The side of a fixed apron that surrounds a floating table top and, with the opposite side, carries the apron on the table's legs. Datum: the middle of the wall's length, with heights from the floor.

- Front and rear walls of 2 mm steel sheet run across its ends and are joined to it for good. Their inner faces are 646 mm apart. Each has a 55 mm rim at 770 mm, mitred at 45 degrees, and a bend of 2 mm inside radius.
- Two M6 screws, 275 mm either side of the datum and 627 mm up, go through it into nuts on the legs.
- It hides the frame down to the leg heads at 614 mm.
- The top's side edge is 10 mm in from the apron's outer face and must stay covered. The top sways 3 mm.
- Someone of 80 kg may sit on the inner edge, spread over 350 mm. Up to 600 N of that reaches one screw.
- Rooms are at 10 to 40 °C.
- 300 a year, for left and right.

Two jobs meet here: covering the top's edge and passing its share of the apron's load to two screws. A single bend in 2 mm S235 does both, with a 162 mm wall and a 55 mm rim that continues the neighbours' rims. It is laser cut, bent, welded in and powder coated.

A sitter on the rim's edge gives 785 x 54 / (350 x 2² / 6) = 182 MPa where the bend meets the upright wall, under the yield of 235. At a screw, 600 N on 6 x 2 mm of sheet is 50 MPa. The 6.6 mm holes leave 0.3 mm around each screw for small errors.

The wall is 646 mm long, so it stands between the front and rear walls. Their bends fill the inside of each top corner, so the ends are notched there, 2 mm long and 4 mm deep. Without the notches the wall would ride on those curves and not close. The rim is mitred at both ends.

Holes and ends are symmetrical, so one part fits left and right.

The model, in CadQuery:

```python
"""Side wall. The origin is at the middle of its length, on the outer face, level with the rim's top: 770 mm above the floor."""

import cadquery as cq

LEG_Y = 275
DEPTH = 650
HEIGHT = 770
APRON_H = 162
RIM = 55
APRON_T, APRON_R = 2, 2  # the rim bears a sitter
APRON_HOLE = 6.6
APRON_SCREW_Z = 627

APRON_BEND = APRON_R + APRON_T


def apron_wall(length, inset=0):
    """A wall below the x axis with its mitred rim toward +y; an inset one stands between two others."""
    wall = (
        cq.Workplane("YZ")
        .moveTo(RIM, 0)
        .lineTo(APRON_BEND, 0)
        .tangentArcPoint((0, -APRON_BEND), relative=False)
        .lineTo(0, -APRON_H)
        .lineTo(APRON_T, -APRON_H)
        .lineTo(APRON_T, -APRON_BEND)
        .tangentArcPoint((APRON_BEND, -APRON_T), relative=False)
        .lineTo(RIM, -APRON_T)
        .close()
        .extrude(length / 2 - inset, both=True)
    )
    start = 0 if inset else APRON_BEND
    corner = [
        (length / 2, start),
        (length / 2, RIM),
        (length / 2 - RIM, RIM),
        (length / 2 - APRON_BEND, APRON_BEND),
    ]
    if inset:
        corner.append((length / 2 - APRON_BEND, 0))
    mitre = cq.Workplane("XY").polyline(corner).close().extrude(-APRON_BEND)
    return wall.cut(mitre).cut(mitre.mirror("YZ"))


wall = (
    apron_wall(DEPTH, APRON_T)
    .copyWorkplane(cq.Workplane("XZ"))
    .pushPoints([(x, APRON_SCREW_Z - HEIGHT) for x in (-LEG_Y, LEG_Y)])
    .hole(APRON_HOLE)
)

result = wall
```
